The job is the front cover of a rack cable manager, which hides the cords behind it. The rack panel behind is 482.6 mm wide.

Four snap clips carry the cover, two on each long edge, 133.35 mm left and right of its middle. They set the height: their seats for the two long edges are 128.5 mm apart. Each clip straddles the edge with a slot 1.8 mm wide. A barb on the slot's front side, 11.2 mm wide and 0.9 mm high, must catch 14.45 mm in from the edge; it slopes away over the next 3.5 mm. The clip's front pad hides an area 23 mm wide, reaching 19.5 mm in from the edge.

A user pulls one long edge, anywhere between its clips, with up to 40 N, and swings the cover on the other two. It hangs on snap joints, so keep it under 0.4 kg. Indoor use, handled daily, black; 20,000 a year.

The clips' slot allows 1.8 mm, so I take a 1.5 mm sheet with 0.07 mm of powder coat on each face. In aluminium 5052-H32 it weighs 0.25 kg; the same sheet in steel would weigh 0.73 kg and break the limit.

The worst pull is 40 N midway between clips 266.7 mm apart: 40 × 266.7 / 4 = 2,670 N mm. If only half the height works, the modulus is 64 × 1.5² / 6 = 24 mm³ and the stress 111 MPa. This alloy yields at about 190 MPa.

The plate stays flat, 482.6 × 128.5 mm, with no folded rim, so one stroke of a compound die pierces and blanks it. Corners are R6 for the hands.

Each barb gets a window 12.4 × 4 mm, starting 14 mm from the edge. That leaves 0.6 mm on each side and 0.45 mm before the barb catches. The pads hide the windows.

CAD program (CadQuery, mm):

```python
"""Cover."""

import cadquery as cq

UNIT = 44.45
WIDTH = 482.6
COVER_H, COVER_T, COVER_R = 128.5, 1.5, 6
WINDOW, WINDOW_DROP = (12.4, 4), 16  # catches the clip's barb
PITCH = UNIT
CLIP_X = 3 * PITCH

windows = (
    cq.Workplane("XZ")
    .rarray(2 * CLIP_X, COVER_H - 2 * WINDOW_DROP, 2, 2)
    .rect(*WINDOW)
    .extrude(COVER_T)
    .edges("|Y")
    .fillet(COVER_T / 2)
)

cover = (
    cq.Workplane("XZ")
    .rect(WIDTH, COVER_H)
    .extrude(COVER_T)
    .edges("|Y")
    .fillet(COVER_R)
    .cut(windows)
)

result = cover
```
